A motor at 1460 rpm drives a grinding spindle at 1043 rpm through a banded belt of three SPA ribs, and this is the pulley on the spindle; the motor's pulley has a pitch diameter of 160 mm. The spindle's seat is 60 mm in diameter with a key of 18 x 11 x 63 mm. Measured from the face of the 85 mm spacer against which the pulley sits, the ribs run at 20, 35 and 50 mm and the shaft ends at 68 mm. There a 76 mm washer under an M16 screw has to clamp the pulley against the spacer. The torque reaches 210 N m at the motor's peak. Each machine has two spindles, so 80 pulleys are needed a year.

The speeds fix the pitch diameter at 160 x 1460 / 1043 = 224 mm. Three 38 degree SPA grooves at 15 mm pitch fit in a rim 50 mm wide.

The hub is longer than the rim, at 70 mm. It stands 2 mm beyond the shaft's end, so the washer presses on the hub and not on the shaft. The key's straight 45 mm bears 4 mm high in the hub, with 210 000 / 30 / (45 x 4) = 39 N/mm², which grey iron takes.

Between hub and rim a 22 mm web is enough, and about 10 mm of iron stays under the grooves. Cast in sand, these hollows come with the blank, and 80 a year repay a simple pattern. The hollows' walls are tapered so that the pattern draws. A riser on the hub feeds the thickest iron.

Bore and grooves are turned in one chucking, so that the belt runs true. The keyway is broached and the pulley balanced.

CAD program (build123d, mm):

```python
"""Spindle pulley."""

import math
from build123d import *

HERE = Location()
CUT = Mode.SUBTRACT
PULLEY_W = 70
GROOVES = (20, 35, 50)
SPINDLE_PULLEY = 224
PULLEY_SEAT = 60
KEYS = {15: (5, 5, 3), 18: (6, 6, 3.5), 42: (12, 8, 5), 50: (14, 9, 5.5), 60: (18, 11, 7)}


def both(half, middle=0):
    return middle - half, middle + half


def middle(span):
    return (span[0] + span[1]) / 2


def outline(*corners):
    """A polygon; a third number rounds that corner."""
    with BuildSketch() as sketch:
        Polygon(*[c[:2] for c in corners], align=None)
        for c in corners:
            if len(c) > 2:
                fillet(sketch.vertices().sort_by_distance((c[0], c[1], 0))[0], c[2])
    return sketch.sketch


def block(x, y, z, mode=Mode.ADD, frame=HERE):
    with Locations(frame * Pos(middle(x), middle(y), middle(z))):
        Box(*(max(span) - min(span) for span in (x, y, z)), mode=mode)


def turned(*profile, mode=Mode.ADD, frame=HERE):
    """Revolves corners (radius, z) about the frame's z."""
    revolve(outline(*profile).moved(frame * Plane.XZ.location), frame.z_axis, mode=mode)


def stepped(start, *steps, mode=Mode.ADD, frame=HERE, lead=0):
    """A shaft or bore along z from start, in steps of (diameter, end); a third number chamfers that shoulder, and lead both ends."""
    out, first, (last, end) = 1 if mode == CUT else -1, steps[0][0], steps[-1]
    wall = [(first / 2 + out * lead, start), (first / 2, start + lead)]
    for (d, z, *edge), (following, *_) in zip(steps, steps[1:]):
        r, then, c = d / 2, following / 2, sum(edge)
        wall += [(r, z - c), (r + out * c, z), (then, z)] if (then - r) * out > 0 else [(r, z), (then + out * c, z), (then, z + c)]
    wall += [(last / 2, end - lead), (last / 2 + out * lead, end)]
    turned((0, start), *dict.fromkeys(wall), (0, end), mode=mode, frame=frame)


def bored(start, *steps, frame=HERE, lead=0):
    stepped(start, *steps, mode=CUT, frame=frame, lead=lead)


def keyway(d, span):
    width, height, depth = KEYS[d]
    block((0, d / 2 - depth + height + 0.3), both(width / 2), span, CUT)


def vee(pitch_r, z, out, inside):
    """Corners of a 38 degree SPA section, 11 wide at its pitch radius."""
    wide, narrow = (5.5 + d * math.tan(math.radians(19)) for d in (out, -inside))
    return [(pitch_r + out, z - wide), (pitch_r - inside, z - narrow), (pitch_r - inside, z + narrow), (pitch_r + out, z + wide)]


def make_pulley_casting(pitch_d, bore):
    rim, hub = pitch_d / 2 + 6, bore / 2 + 20
    face = [(0, -3), (hub, -3), (hub + 2, 24, 5), (rim - 28, 24, 5), (rim - 26, 7), (rim, 7)]
    with BuildPart() as part:
        turned(*face, (rim + 1, PULLEY_W / 2), *[(r, PULLEY_W - z, *corner) for r, z, *corner in reversed(face)])
    return part.part


pitch_d = SPINDLE_PULLEY
bore = PULLEY_SEAT

rim, web = pitch_d / 2 + 2.75, bore / 2 + 25
grooves = [corner for z in GROOVES for corner in vee(pitch_d / 2, z, 2.75, 11)]
with BuildPart() as part:
    add(make_pulley_casting(pitch_d, bore))
    turned((0, 0), (web, 0), (web, 10), (rim, 10), *grooves, (rim, PULLEY_W - 10), (web, PULLEY_W - 10), (web, PULLEY_W), (0, PULLEY_W), mode=Mode.INTERSECT)
    bored(0, (bore, PULLEY_W), lead=1)
    keyway(bore, (0, PULLEY_W))

result = part.part
```
